- Gives a cover's screw something to bite on at the edge of a thin sheet.
- Eight per truck stand inside the wheel arches, whose sheet is 4.76 mm thick. They hold two 6.35 mm steel wheel covers of about 8 kg, with four M6 × 16 screws each.
- Four more stand in the roof box, whose sheet is 3.04 mm thick, and hold its 3.04 mm lid with M6 × 12 screws.
- In both places the screw's axis lies 13 mm from the sheet's inner face, and the cover rests on the sheet's edge.
- In the arch, the tyre's tread passes 44 mm from the sheet.
- Covers come off for service; expect road dirt and kicks.
- 3,600 a year.

A square of 26 mm with its thread in the middle puts the screw 13 mm from whichever edge is welded to the sheet. The welder can't fit it the wrong way round, and one piece serves both the wheel arch and the roof box.

It is laser-cut from 9.53 mm S235, which welds easily to the sheet. An M6 × 16 screw has 16 − 6.35 = 9.65 mm left behind the wheel cover, so it fills the whole thread and ends almost flush. That is 1.6 times the screw's diameter, ample for a quarter of an 8 kg cover. In the arch the tab leaves 44 − 26 = 18 mm to the tread. Tumbling takes off the cut edges' burrs before welding.

The part in FreeCAD (millimetres):

```python
"""Cover tab."""

import FreeCAD as App
import Part
from FreeCAD import Vector

T10 = 9.53
COVER_TAB = 26


def make_cover_tab():
    tab = Part.makeBox(COVER_TAB, COVER_TAB, T10, Vector(-COVER_TAB / 2, -COVER_TAB / 2, 0))
    return tab.cut(Part.makeCylinder(6 / 2, T10))


result = make_cover_tab()
Part.show(result)
```
